- Purpose: a bracket that carries the rim of a moving floor from the drum under a shaking table.
- Datum: the drum's centre, and the table's underside for heights.
- Inner end: the drum's wall at a radius of 990, reaching 360 mm down.
- Outer end: an H-beam whose web starts at 1,391. Its flanges reach in to 1,355, the upper one 1 mm above the datum and the lower one 164 mm below.
- Both neighbours are aluminium, and the joints are welded.
- Load: about 7 kN up and down at the web, from the floor's own inertia.
- Moving struts pass below, so depth should shrink outward.
- Its mass shakes with the table.
- 30 a year.

Bending is greatest at the drum, 7 kN x 401 mm = 2.8 kNm, and falls to nothing at the rim. So the bracket tapers from the drum's full 360 mm to 159 mm, which also makes room for the struts.

It is one flat piece of 12 mm 5052-H32, laser cut. A triangular window with 20 mm corner radii takes out metal that does little and leaves bars of 50 mm at the top and along the drum. At the drum, 2.8 kNm over 310 mm puts 9 kN into a bar of 50 x 12, or 15 MPa. That is modest, as the ends are welded and the load reverses.

The taper stops at 1,345, 10 mm short of the beam's flanges. From there a straight tongue enters the beam, with 1 mm free above and 5 mm below, and meets the web.

CAD program (CadQuery, mm):

```python
"""Side outrigger, drawn lying flat: x runs outward from the drum's centre, y upward from the table's underside, z through the thickness."""

import cadquery as cq

DECK_Z, DECK = 1197, 1480  # parked height; half the width
TABLE_T = 25
UNDER_Z = DECK_Z - TABLE_T
PANEL_T = 8
RIM_W, RIM_H, RIM_FLANGE, RIM_WEB = 170, 197, 16, 8
RIM_INNER = 40  # the flanges reach so far inside the web
RIM_R, RIM_Z = DECK - RIM_W / 2, DECK_Z - PANEL_T - RIM_H / 2
DRUM_R = 990
DRUM_H = 360
RIB_T = 12
TRUSS_BAR = 50
TRUSS_CORNER = 20
WEB_R = RIM_R - RIM_WEB / 2
OUTRIGGER_TIP = UNDER_Z - (RIM_Z - RIM_H / 2 + RIM_FLANGE) - 5


def truss(start, knee, end, tip, bays, thickness=RIB_T, bar=TRUSS_BAR):
    """A rib from start to end under the table, tapering to the depth tip at knee, with two triangular windows a bay, or one where it is shallow."""
    depth = lambda x: DRUM_H + (tip - DRUM_H) * (x - start) / (knee - start)
    xs = [start + bar / 2 + (knee - start - bar) * i / bays for i in range(bays + 1)]
    top, low = [(x, -bar / 2) for x in xs], [(x, bar / 2 - depth(x)) for x in xs]
    rib = (
        cq.Workplane("XY")
        .polyline([(start, 0), (start, -DRUM_H), (knee, -tip), (end, -tip), (end, 0)])
        .close()
        .extrude(thickness)
    )
    for i in range(bays):
        for triangle in ((top[i], low[i], top[i + 1]), (low[i], low[i + 1], top[i + 1]))[: 1 + (depth(xs[i + 1]) > DRUM_H / 2)]:
            window = (
                cq.Workplane("XY")
                .polyline(list(triangle))
                .close()
                .offset2D(-bar / 2, "intersection")
                .extrude(thickness)
                .edges("|Z")
                .fillet(TRUSS_CORNER)
            )
            rib = rib.cut(window)
    return rib


result = truss(DRUM_R, RIM_R - RIM_INNER - 10, WEB_R, OUTRIGGER_TIP, 1)
```
